This conductor carries 1,250 A, and 10 kA for 4 s, from a busbar into a vacuum switch, and forms part of the vacuum wall. Measured from its outer end, the 8 mm busbar, with a 21 mm hole, seats at 36 mm and is held by an M20 x 2.5 nut at up to 30 N m. A steel cap, 66 mm inside, has a 1 mm floor with a 40.2 mm hole and its outer face at 39 mm; the stem is brazed to the floor's inner face. A shield cup with a 38.2 mm hole seats at 44 mm. A 40 mm contact seats at 53.2 mm, with a socket 12.2 mm across and 1.3 deep in its back. Contact force reaches 400 N, and a 100 N side push can act 150 mm from the outer end. We need 20,000 a year.

Oxygen-free copper carries the current and is safe to braze in vacuum. The wide flange would waste much of a solid bar, so head and flange are upset from rod, then the seats and stud are turned.

The 40 mm collar passes through the cap and stands 3 mm proud, so the busbar bears on copper and not on thin steel. About 860 mm² touches: 1.5 A/mm². The 60 mm flange, 4 mm thick, gives a braze almost 10 mm wide and stiffens the cap's floor against the side push.

At 30 N m the nut pulls with about 30/(0.2 x 0.02) = 7.5 kN, or 31 MPa in the M20 thread. Copper is soft after brazing, so that torque is a real limit. The thread stops at 32 mm and runs out inside the busbar. A 38 mm head centres the shield, and a 12 mm spigot, 1.2 high, centres the contact.

CAD program (OpenSCAD, mm):

```openscad
// Fixed stem.

$fn = 96;

ENVELOPE_L = 50;
RING_T = 0.8;
CAP_H = 12.5;
WELL_DEPTH = 9;
CAP_T = 0.8;  // sheet of the cap at the switch's moving end
FIXED_CAP_T = 1;  // sheet of the cap that the bottle stands on
STUD_D = 20;
STUD_L = 36;
STUD_CHAMFER = 1.6;
COLLAR_D = 40;  // the busbar's seat; its friction holds the stem while the nut is tightened
COLLAR_PROUD = 3;
FLANGE_D = 60;  // carries the main shield, and backs the cap's thin floor against a push from the side
FLANGE_T = 4;
EDGE = 0.4;
CONTACT_T = 5;
HEAD_D = 38;
MOVING_HEAD_T = 8;
SPIGOT_D = 12;
SPIGOT_H = 1.2;
BELLOWS_L = 34;
THIN_T = 0.6;
FIXED_CAP_Z = STUD_L + COLLAR_PROUD;
FLOOR_Z = FIXED_CAP_Z + FIXED_CAP_T;
SHIELD_Z = FLOOR_Z + FLANGE_T;
ENVELOPE_Z = FIXED_CAP_Z + CAP_H + RING_T;
MOVING_CAP_Z = ENVELOPE_Z + ENVELOPE_L + RING_T;
WELL_Z = MOVING_CAP_Z + CAP_H - WELL_DEPTH;
BELLOWS_Z = WELL_Z - CAP_T - BELLOWS_L;
HOOD_Z = BELLOWS_Z - THIN_T;
STEM_Z = HOOD_Z - MOVING_HEAD_T;
FIXED_STEM_L = STEM_Z - 2 * CONTACT_T;

stud = STUD_D / 2;
collar = COLLAR_D / 2;
flange = FLANGE_D / 2;
head = HEAD_D / 2;
spigot = SPIGOT_D / 2;
top = FIXED_STEM_L;

// A half section through the axis, from corners [r, z]
rotate_extrude()
    polygon([
        [0, 0],
        [stud - STUD_CHAMFER, 0],
        [stud, STUD_CHAMFER],
        // fillet between the stud and the collar
        for (a = [180:-7.5:90])
            [stud + EDGE + EDGE * cos(a), STUD_L - EDGE + EDGE * sin(a)],
        [collar - EDGE, STUD_L],
        [collar, STUD_L + EDGE],
        [collar, FLOOR_Z],
        [flange, FLOOR_Z],
        [flange, SHIELD_Z],
        [head, SHIELD_Z],
        [head, top],
        [spigot, top],
        [spigot, top + SPIGOT_H],
        [0, top + SPIGOT_H]
    ]);
```
